Please design the gear wheel that turns the input of a robot's hollow waist reducer. Heights count from the reducer's input face.

That face has a 68 mm spigot, 6 mm high, and six M6 threads on an 88 mm circle. The pinion has 30 teeth, module 2, 20°, 22 mm wide, on an axis 130 mm away. A ball bearing 70 × 90 × 10 steadies the wheel from height 24 to 34. A fixed 56 mm cable tube passes through the middle.

The housing round the teeth is 210 mm in bore, with its ceiling at 23 mm; only the bearing's seat goes higher. Peak torque on the wheel is 96 N m, in both directions, at up to 890 rpm. It runs in the reducer's grease, which must be able to pass it. We build 200 robots a year, with one wheel each.

At 130 mm centres and module 2, a pinion of 30 leaves 2 × 130 / 2 − 30 = 100 teeth. The tip circle is 204 mm, which leaves 3 mm to the housing all round. The rim is 20 mm wide and also stays 3 mm below the ceiling.

The peak force is 96 / 0.1 = 960 N. Root stress is about 960 / (20 × 2 × 0.45) = 53 MPa, so wear matters more than strength. The wheel is turned from 42CrMo4 and hobbed, and its teeth are hardened by induction. Each tooth is thinned by 0.06 mm for backlash.

A 68 mm recess, 7 mm deep, centres it on the spigot. The hub rises to 34 mm and carries the bearing on a ground seat with 0.015 mm of interference. Its 60 mm bore clears the cable tube by 2 mm. The screw heads are sunk 8 mm, onto a 12 mm web. Six 8 mm holes let grease through.

The part in CadQuery (millimetres):

```python
"""Waist wheel."""

import math
import cadquery as cq


def polar(radius, angle):
    return (radius * math.cos(math.radians(angle)), radius * math.sin(math.radians(angle)))


def bolt_circle(diameter, count, start=0):
    return [polar(diameter / 2, start + k * 360 / count) for k in range(count)]


CLEAR = {3: 3.4, 4: 4.5, 5: 5.5, 6: 6.6, 8: 9, 10: 11, 12: 13.5, 16: 17.5}
HEAD = {4: 7, 5: 8.5, 6: 10, 8: 13, 10: 16, 12: 18, 16: 24}
BEARING_FIT = 0.015  # interference of a bearing's inner ring, m5
MODULE = 2
WHEEL_TEETH = 100
BACKLASH = 0.06
GEAR_W = 20
WHEEL_BORE = 68
WHEEL_WEB = 12
WHEEL_SCREWS = bolt_circle(88, 6)
WHEEL_BEARING, WHEEL_BEARING_UP = (70, 90, 10), 24  # bearing 61814
WHEEL_JOURNAL = WHEEL_BEARING[0] + BEARING_FIT  # the outer ring slides into the housing, and floats

WHEEL_HUB = WHEEL_BEARING_UP + WHEEL_BEARING[2]
WHEEL_RECESS = 7
WHEEL_CENTRE = [(37, 0), (37, WHEEL_BEARING_UP), (WHEEL_JOURNAL / 2, WHEEL_BEARING_UP), (WHEEL_JOURNAL / 2, WHEEL_HUB), (30, WHEEL_HUB), (30, WHEEL_RECESS), (WHEEL_BORE / 2, WHEEL_RECESS), (WHEEL_BORE / 2, 0)]
WHEEL_HOLES = bolt_circle(150, 6, 30)  # let the grease through


def gear_outline(teeth):
    """Involute teeth of 20 degrees; a tooth stands on the x axis."""
    pitch = MODULE * teeth / 2
    base, root, tip = pitch * math.cos(math.radians(20)), pitch - 1.25 * MODULE, pitch + MODULE
    roll = lambda r: math.degrees(math.tan(math.acos(base / r)) - math.acos(base / r))
    half = lambda r: 90 / teeth - math.degrees(BACKLASH / 2 / pitch) - roll(r) + roll(pitch)
    radii, foot = (root + 0.7, pitch, tip), half(root + 0.7) + math.degrees(0.45 / root)
    outline = cq.Workplane("XY").moveTo(*polar(radii[0], -half(radii[0])))
    for k in range(teeth):
        middle, following = k * 360 / teeth, (k + 1) * 360 / teeth
        rising = [polar(r, middle - half(r)) for r in radii]
        falling = [polar(r, middle + half(r)) for r in reversed(radii)]
        outline = (
            outline.threePointArc(rising[1], rising[2])
            .lineTo(*falling[0])
            .threePointArc(falling[1], falling[2])
            .lineTo(*polar(root, middle + foot))
            .lineTo(*polar(root, following - foot))
        )
        if k < teeth - 1:
            outline = outline.lineTo(*polar(radii[0], following - half(radii[0])))
    return outline.close()


centre = (
    cq.Workplane("XZ")
    .polyline(WHEEL_CENTRE)
    .close()
    .revolve(360, (0, 0, 0), (0, 1, 0))
    .faces(">Z")
    .edges()
    .chamfer(0.5)
    .faces("<Z")
    .edges(cq.selectors.RadiusNthSelector(0))
    .chamfer(0.5)
)

top = cq.Workplane("XY", origin=(0, 0, GEAR_W))
wheel = (
    gear_outline(WHEEL_TEETH)
    .extrude(GEAR_W)
    .copyWorkplane(top)
    .hole(2 * WHEEL_CENTRE[0][0])
    .union(centre)
    .copyWorkplane(top)
    .pushPoints(WHEEL_SCREWS)
    .cboreHole(CLEAR[6], HEAD[6] + 2, GEAR_W - WHEEL_WEB)
    .copyWorkplane(top)
    .pushPoints(WHEEL_HOLES)
    .hole(8)
)

result = wheel
```
